Each leg of a gantry portal in a glass plant ends in a foot that joins it to two levelling screws on the floor. The leg, 60 × 100 mm in section, is welded upright on the middle of the foot; the levellers stand 100 mm either side of that middle, in line with the leg's 100 mm side, each with a 43 mm wide seat below and an M20 bolt with a 37 mm washer coming from above. With the carriage braking at its hardest a foot carries about 1.5 kN downward, indoors with an occasional splash of solvent, and 16 are needed a year.

The foot has to spread a leg's load to two bolts 200 mm apart and leave room to turn them. A flat plate does this, laser-cut from 15 mm S235 so that it welds to the leg, then tumbled and painted with the frame.

It measures 110 × 280 mm. The length leaves 40 mm from each bolt's centre to the end, and each washer lies 31 mm clear of the leg's face, enough for the weld and a socket. The holes are 22 mm, the normal clearance for M20.

Half the load acts 50 mm from the leg's face: 750 N × 50 mm over 110 × 15² / 6 = 4,125 mm³ gives 9 N/mm². Strength would allow a much thinner plate; the 15 mm keeps the foot stiff between its two supports. Corners of 15 mm radius leave nothing sharp at shin height.

The model, in build123d:

```python
"""Foot plate."""

import math
from collections import namedtuple
from types import SimpleNamespace as Sizes
from build123d import *

DOWN = (0, 0, -1)
CLEARANCE = {4: 4.5, 5: 5.5, 6: 6.6, 8: 9, 10: 11, 12: 13.5, 16: 17.5, 20: 22}  # ISO 273
COUNTERBORE = {4: 8, 5: 10, 6: 11, 8: 15}  # DIN 974
DRILL_POINT = 118
Drilled = namedtuple("Drilled", "at along d depth blind tap thread pitch sink sink_depth nut", defaults=(False, 0, 0, 0, 0, 0, 0))
Plate = namedtuple("Plate", "outline thickness corner holes", defaults=((),))


def clear(m, along, depth, points, sunk=0):
    return [Drilled(p, along, CLEARANCE[m], depth, sink=COUNTERBORE[m] if sunk else 0, sink_depth=sunk) for p in points]


def grid(xs, ys, zs):
    xs, ys, zs = (v if isinstance(v, (list, tuple)) else [v] for v in (xs, ys, zs))
    return [(x, y, z) for x in xs for y in ys for z in zs]


def pair(distance, middle=0):
    return middle - distance / 2, middle + distance / 2


def oblong(xs, ys):
    return [(xs[0], ys[0]), (xs[1], ys[0]), (xs[1], ys[1]), (xs[0], ys[1])]


FOOT = Sizes(w=110, length=280, t=15, z=125, bolts=200)
FOOT_PLATE = Plate(oblong(pair(FOOT.w), pair(FOOT.length)), FOOT.t, 15, clear(20, DOWN, FOOT.t, grid(0, pair(FOOT.bolts), FOOT.t)))
STANDING = (Align.CENTER, Align.CENTER, Align.MIN)


def polygon(points):
    return Face(Wire.make_polygon(points if sum(a[0] * b[1] - a[1] * b[0] for a, b in zip(points, points[1:] + points[:1])) > 0 else points[::-1]))


def outline(plate):
    with BuildSketch() as sketch:
        add(polygon(plate.outline))
        fillet(sketch.vertices(), plate.corner)
    return sketch.sketch


def rod(d, at, along, length, mode=Mode.ADD):
    with Locations(Plane(at, z_dir=along)):
        Cylinder(d / 2, length, align=STANDING, mode=mode)


def drill(holes):
    for h in holes:
        for d, depth in ((h.d, h.depth), (h.tap, h.thread), (h.sink, h.sink_depth)):
            if d:
                rod(d, h.at, h.along, depth, Mode.SUBTRACT)
        if h.blind:
            with Locations(Plane(Vector(h.at) + Vector(h.along) * h.depth, z_dir=h.along)):
                Cone(h.d / 2, 0, h.d / 2 / math.tan(math.radians(DRILL_POINT / 2)), align=STANDING, mode=Mode.SUBTRACT)


with BuildPart() as part:
    extrude(outline(FOOT_PLATE), FOOT_PLATE.thickness)
    drill(FOOT_PLATE.holes)

result = part.part
```
